The rear box of a tracked mulcher holds its batteries and two drive motors. This part is the box's rear wall and floor.

Datum: outer lower rear edge, mid-width.
- Side walls stand 548 mm apart inside. The front wall's inner face is 243 mm forward, and the top edge is 335 mm up.
- A cover is held by M6 screws at 220 mm each side, 324 mm up.
- A battery pan, 243 x 188 mm, is centred 114 mm forward and carries 18 kg. An M6 hold-down bolt passes through the floor 216 mm forward.
- The rear wall takes M5 screws at 20 mm each side, 117 mm up, and an M5 earth stud 256 mm right, 285 mm up.
- The motors stand 180 mm each side of the middle. Cooling air and rain water must leave below them.
- Towing eyes are welded under the first 90 mm of floor.
- Outdoor use; 300 a year.

Wall and floor are one 3 mm S235 sheet, laser cut and folded once. The fold replaces a 548 mm weld along the wettest corner of the box.

Air leaves through twelve slots of 110 x 6 mm, six on each side. They lie 140 to 250 mm from the middle, on the motors' side of the pan, whose edge is at 121.5 mm. The first slot starts 102 mm from the rear, which leaves solid floor above the towing eyes. The same slots drain the box on level ground. On the mulcher's rated climb of 15 degrees they don't: the rear wall is 99 mm behind the first slot, and with the slots alone water would stand up to 27 mm deep against it. So the floor has two 10 mm drain holes, 230 mm each side of the middle and 20 mm forward, which leave about 3 mm. They lie outside the towing eyes.

The cover's screws need threads that 3 mm sheet can't give well, so two 8.7 mm holes take clinch nuts for M6. The hold-down bolt and the M5 screws pass through plain clearance holes of 6.6 and 5.5 mm. All holes are in flat areas away from the bend.

The part in CadQuery (millimetres):

```python
"""Box shell. x points right, y forward and z up from the ground; the brief's datum lies at z = 175."""

import cadquery as cq

SIDES = (-1, 1)  # left, right

TUB_X = 278
TUB_T = 4
TUB_BOTTOM = 175
TUB_IN = TUB_X - TUB_T
BOX_L, BOX_TOP, BOX_T = 246, 510, 3
AIR_SLOT = 6
OUTLET_L, OUTLETS_XY = 110, [(s * 195, y) for s in SIDES for y in range(105, 226, 24)]
DRAIN_D, DRAINS_XY = 10, [(s * 230, 20) for s in SIDES]  # near the fold, where water gathers on a climb
TRAY_SCREWS_XZ = [(-220, 499), (220, 499)]
CLAMP_BOLT_Y = 216
SUPPRESSOR_Z = 292
SUPPRESSOR_SCREWS = 40
EARTH_XZ = (256, 460)
CLINCH = {3: (4.2, 6.3, 1.5), 4: (5.4, 7.9, 2), 5: (6.4, 8.7, 2), 6: (8.7, 11, 4)}  # self-clinching nuts: hole, body and height
CLEAR = {3: 3.4, 4: 4.5, 5: 5.5, 6: 6.6, 8: 9, 10: 11, 12: 13}

WALL_SCREWS_XZ = [(s * SUPPRESSOR_SCREWS / 2, SUPPRESSOR_Z) for s in SIDES] + [EARTH_XZ]

# Folded sheet: back wall and floor, with an inside bend radius of BOX_T
part = (
    cq.Workplane("YZ")
    .moveTo(0, BOX_TOP)
    .lineTo(0, TUB_BOTTOM + 2 * BOX_T)
    .tangentArcPoint((2 * BOX_T, TUB_BOTTOM), relative=False)
    .lineTo(BOX_L - BOX_T, TUB_BOTTOM)
    .lineTo(BOX_L - BOX_T, TUB_BOTTOM + BOX_T)
    .lineTo(2 * BOX_T, TUB_BOTTOM + BOX_T)
    .tangentArcPoint((BOX_T, TUB_BOTTOM + 2 * BOX_T), relative=False)
    .lineTo(BOX_T, BOX_TOP)
    .close()
    .extrude(TUB_IN, both=True)
)

# Holes in the wall
part = (
    part.copyWorkplane(cq.Workplane("XZ"))
    .pushPoints(TRAY_SCREWS_XZ)
    .circle(CLINCH[6][0] / 2)
    .pushPoints(WALL_SCREWS_XZ)
    .circle(CLEAR[5] / 2)
    .cutBlind(-BOX_T)
)

# Holes and air outlets in the floor
part = (
    part.copyWorkplane(cq.Workplane("XY", origin=(0, 0, TUB_BOTTOM)))
    .pushPoints([(0, CLAMP_BOLT_Y)])
    .circle(CLEAR[6] / 2)
    .pushPoints(OUTLETS_XY)
    .slot2D(OUTLET_L, AIR_SLOT)
    .pushPoints(DRAINS_XY)
    .circle(DRAIN_D / 2)
    .cutBlind(BOX_T)
)

result = part
```
